Design the hard stop for a robot's turning axis, which must go slightly past a half turn in both directions. The part pivots on the fixed base, and a lug on the turret runs into it.

Measured from the pivot:
- The pivot is a level 25 mm pin that points at the turning axis, 245 mm away. It crosses a slot 26 mm wide, whose floor is 27 mm below the pin's centre.
- Beyond both ends of the slot lies a flat iron ledge, 27.7 mm below the pin's centre.
- The lug is 30 mm wide and passes over the pin, from 75 mm above it up to the turret's underside, which passes 104 mm above the pin.
- From either direction, the lug must stop with its middle 13 mm past the pin.
- 13.5 kN from the lug, the drive's peak, must do no harm. An overrun brings up to 2.6 kJ, and the part may be spent in stopping it.
- It must be ready at all times, without power, in oily dust.
- Needed: 300 a year.

The stopping point lies beyond the pin on both sides, so the part has to tip over. I make it a T: a finger 100 mm high and two wings. The lug pushes the finger over until a wing lands on the ledge, at a lean of 30 degrees. That puts the lug's middle 13 mm past the pin. Gravity keeps the dog tipped and ready for the way back.

It is cut by laser from 25 mm S355 plate, which leaves 1 mm of side play in the slot. Rolled plate may come more than 1 mm too thick, and the dog would then jam, so the blanks must be measured, and any over 25.5 mm milled down to 25 mm. Only the pin hole is reamed. S355 bends a long way before it breaks, which an overrun needs.

The finger tapers from 48 mm at its root to 18 mm at its tip, with 8 mm root fillets. The lug bears about 49 mm above the root, on a flank that then leans 42 degrees, so 13.5 kN along its path press on the flank with 13.5 kN / cos 42° = 18.2 kN. That force passes 45 mm from the middle of the root: 18.2 kN x 45 mm / 9,600 mm³ is about 85 MPa, a quarter of yield. Whether bending takes up the whole 2.6 kJ has to be tested.

The model, in FreeCAD:

```python
"""Stop dog, lying flat: the pivot's axis is Z, and +Y is up on the robot."""

import math
import FreeCAD as App
import Part
from FreeCAD import Vector


def polar(radius, angle):
    return Vector(radius * math.cos(math.radians(angle)), radius * math.sin(math.radians(angle)), 0)


def mirrored(point):
    return Vector(-point.x, point.y, point.z)


DOG_THICK = 25
DOG_HUB = 25
DOG_PIN = 25
DOG_WING, DOG_TIP = (70, 20), 10  # the middle of a wing's round tip, and its radius
DOG_FINGER = ((24, DOG_WING[1] + DOG_TIP), (9, 100))

# The common tangent under the right wing
wing = Vector(*DOG_WING, 0)
turn = math.degrees(math.atan2(wing.y, wing.x) - math.acos((DOG_HUB - DOG_TIP) / wing.Length))
near = polar(DOG_HUB, turn)
far = wing + polar(DOG_TIP, turn)
end = wing + Vector(DOG_TIP, 0, 0)

side = [wing + Vector(0, DOG_TIP, 0), *(Vector(x, y, 0) for x, y in DOG_FINGER)]
top = Part.makePolygon([*side, *(mirrored(p) for p in side[::-1])])

outline = Part.Wire([
    Part.Arc(mirrored(near), Vector(0, -DOG_HUB, 0), near).toShape(),
    Part.LineSegment(near, far).toShape(),
    Part.Arc(far, end, side[0]).toShape(),
    *top.Edges,
    Part.Arc(mirrored(side[0]), mirrored(end), mirrored(far)).toShape(),
    Part.LineSegment(mirrored(far), mirrored(near)).toShape(),
])
part = Part.Face(outline).extrude(Vector(0, 0, DOG_THICK))

# Round the finger's roots and its tip
for (x, y), radius in zip(DOG_FINGER, (8, 4)):
    middles = [Vector(x, y, DOG_THICK / 2), Vector(-x, y, DOG_THICK / 2)]
    corners = [e for e in part.Edges if any(e.CenterOfMass.distanceToPoint(m) < 0.01 for m in middles)]
    part = part.makeFillet(radius, corners)

result = part.cut(Part.makeCylinder(DOG_PIN / 2, DOG_THICK + 2, Vector(0, 0, -1)))
Part.show(result)
```
